At the tail of a quadcopter, one piece carries the video antenna and guides the battery leads. Datum: top of the floor, midway between two tail posts; rearwards is positive, in mm.

- Posts: ±10 sideways, free from 5 to 25 high. They are 6 across in the top 2.5 and 5 across below.
- The roof lies on the posts at 25. A notch in it, 11 wide, is open to the rear from -5.5.
- Antenna: 98 long, on an SMA socket with a 6.35 thread and a hexagon 8 across flats, 3 high. The socket must not turn as the antenna is screwed on. The tip must stay below 112.
- Two battery leads, 4 across, come from the front under the roof and rise through the notch. The roof's edge is sharp and must not touch them.
- Hold two spare antenna tubes, 2.3 across.
- It must survive crashes.
- 3,000 a year.

The antenna is a long lever in a crash, so its mount should give way and spring back. TPU does that, and one moulding can do all the jobs.

Upright, the antenna would end about 121 mm up, over the limit. I set its pad so that it leans back to 43 degrees above level, and the tip stays at about 95 mm. The pad is 3 mm thick with a 6.5 mm hole. Behind it a pocket, 8.1 mm across, grips four flats of the socket's hexagon and stops it from turning. The pocket is open below, so the mould's core can draw out.

Two collars, 20 mm high, slide over the posts, and the roof traps them. Their bores taper from 6.4 mm below to 6.05 at the top, which gives the core draft and a close fit where the post is 6 mm.

A bar across the front lies under the roof and reaches 1.4 mm past the edge of its notch, so the leads bend round soft plastic. Alone it would guard only the lower edge: the roof is 3 mm thick, and leads pulled more than 25 degrees forwards, to a battery on the roof, would touch its bare upper edge. So the bar has a lip at its rear edge, 1 mm thick and 8 mm wide, that rises through the notch to 29 mm. A tab ahead of it lets them be tied. Two ears with 2.2 mm bores hold the tubes, because the TPU squeezes them. Bores of 2.4 mm would be 0.1 mm too wide to grip, and a tube that slides out can reach a propeller.

CAD program (build123d, mm):

```python
"""Antenna mount, drawn in its place on the aircraft: the brief's datum is at y = 85.5, z = 7.65, and +y points rearwards."""

import math
from build123d import *

BRACE_T = 3
BOTTOM_T = 3
DECK_GAP = 25
BUTTON_H = 1.65  # the aircraft rests on the heads of its M3 button screws, at z = 0
Z_BRACE = BUTTON_H
Z_BOTTOM = Z_BRACE + BRACE_T
Z_FLOOR = Z_BOTTOM + BOTTOM_T
Z_ROOF = Z_FLOOR + DECK_GAP
REAR_POST = (10, 85.5)
SMA_HOLE_D = 6.5
SMA_Y = 93.1
SMA_Z = 31
ANTENNA_RISE = 43
SMA_AF = 8
SMA_HEX_H = 3
LEAD_D, LEAD_Z = 4, 26.9  # 12 AWG; its height under the tail
COLLAR_OD, COLLAR_ID, COLLAR_TAPER, HOLDER_H = 9, 6.05, 0.35, 5
PAD_T, PAD_W, PAD_UP, PAD_DOWN, PAD_BOSS_D, TUBE_OD, TUBE_ID, TUBE_L = 3, 18, 5, 7.5, 10.4, 7, 2.2, 4.8  # the ears squeeze tubes of 2.3
POCKET_AF, POCKET_UP, POCKET_DOWN, CHEEK_T = SMA_AF + 0.1, 4, 6.5, 2.5  # the pocket grips four flats of the socket's hexagon
TIE_Y = 75.7
TIE_W = 2.5
LEAD_BAR_Y = 77.2
LEAD_TAB_T = 1.5
Z_LEAD_TAB = LEAD_Z + LEAD_D / 2
LEAD_BAR = [(LEAD_BAR_Y, Z_LEAD_TAB + 0.4, 0), (80.1, 31, 3), (81.4, Z_ROOF, 0), (LEAD_BAR_Y, Z_ROOF, 0)]
LEAD_LIP = (8, 1, 4)  # across, thick, high: it keeps the leads off the upper edge of the roof, which is 3 thick
UP = (Align.CENTER, Align.CENTER, Align.MIN)
DOWN = (Align.CENTER, Align.CENTER, Align.MAX)


def outline(corners):
    """A face through (x, y, radius) corners."""
    points = [Vector(x, y) for x, y, _ in corners]
    ends = []
    for k, (here, corner) in enumerate(zip(points, corners)):
        back, on = (points[k - 1] - here).normalized(), (points[(k + 1) % len(points)] - here).normalized()
        half, r = math.radians(back.get_angle(on)) / 2, corner[2]
        reach = r / math.tan(half)
        ends.append((here + back * reach, here + (back + on).normalized() * (r / math.sin(half) - r), here + on * reach, r))
    edges = []
    for (first, middle, last, r), following in zip(ends, ends[1:] + ends[:1]):
        if r:
            edges.append(Edge.make_three_point_arc(first, middle, last))
        edges.append(Edge.make_line(last, following[0]))
    face = Face(Wire(edges))
    return face if face.normal_at().Z > 0 else -face


def pair(x, y):
    return [(x, y), (-x, y)]


SMA_PLACE = Pos(0, SMA_Y, SMA_Z) * Rot(ANTENNA_RISE - 90, 0, 0)  # z runs up the antenna from the face of its pad
EAR = (SMA_PLACE * Pos(0, PAD_DOWN, 0.8)).position

low, pad, tube = Z_FLOOR + HOLDER_H, Plane(SMA_PLACE), EAR
with BuildPart() as mount:
    with BuildSketch(pad):
        with Locations((0, (PAD_DOWN - PAD_UP) / 2)):
            Rectangle(PAD_W, PAD_UP + PAD_DOWN)
    extrude(amount=-PAD_T)
    for side in (1, -1):  # cheeks from the collars to the pad
        with BuildSketch(Plane.YZ.offset(side * (PAD_W - CHEEK_T) / 2)):
            Polygon((REAR_POST[1], 19), (REAR_POST[1] + 4, 19), (tube.Y, tube.Z - 2), (tube.Y, tube.Z), (REAR_POST[1] + 4, Z_ROOF - 1), (REAR_POST[1], Z_ROOF - 1), align=None)
        extrude(amount=CHEEK_T / 2, both=True)
    with BuildSketch(pad.offset(-PAD_T)):
        with Locations((0, (POCKET_DOWN - POCKET_UP) / 2)):
            Rectangle(PAD_W - CHEEK_T, POCKET_UP + POCKET_DOWN)
        RegularPolygon(POCKET_AF / 2, 6, major_radius=False, rotation=30, mode=Mode.SUBTRACT)
        Rectangle(POCKET_AF, POCKET_DOWN, align=(Align.CENTER, Align.MIN), mode=Mode.SUBTRACT)  # open below, where the core draws out
    extrude(amount=-SMA_HEX_H)
    extrude(Plane.YZ * outline(LEAD_BAR), PAD_W / 2, both=True)
    with Locations([(x, LEAD_BAR_Y, Z_ROOF) for x, _ in pair((PAD_W - CHEEK_T) / 2, 0)]):  # webs from the bar to the collars
        Box(CHEEK_T, REAR_POST[1] - LEAD_BAR_Y, Z_ROOF - LEAD_BAR[0][1], align=(Align.CENTER, Align.MIN, Align.MAX))
    with Locations((0, TIE_Y + 0.2, Z_LEAD_TAB)):
        Box(2 * LEAD_D, TIE_W + 2.4, LEAD_TAB_T, align=UP)
    split(bisect_by=Plane.XY.offset(Z_ROOF), keep=Keep.BOTTOM)
    with Locations((0, LEAD_BAR[2][0], Z_ROOF)):  # lip from the bar's rear edge up through the roof's notch
        Box(*LEAD_LIP, align=(Align.CENTER, Align.MAX, Align.MIN))
    with Locations([(x, y, low) for x, y in pair(*REAR_POST)]):
        Cylinder(COLLAR_OD / 2, Z_ROOF - low, align=UP)
        Cone((COLLAR_ID + COLLAR_TAPER) / 2, COLLAR_ID / 2, Z_ROOF - low, align=UP, mode=Mode.SUBTRACT)
    with Locations(pad):
        Cylinder(PAD_BOSS_D / 2, PAD_T, align=DOWN)
        Cylinder(SMA_HOLE_D / 2, PAD_T, align=DOWN, mode=Mode.SUBTRACT)
    for side in (1, -1):  # ears for antenna tubes
        with Locations(Pos(side * (PAD_W / 2 + 0.5 - TUBE_L / 2), tube.Y, tube.Z) * Rot(0, 90, 0)):
            Cylinder(TUBE_OD / 2, TUBE_L)
            Cylinder(TUBE_ID / 2, TUBE_L, mode=Mode.SUBTRACT)

result = mount.part
```
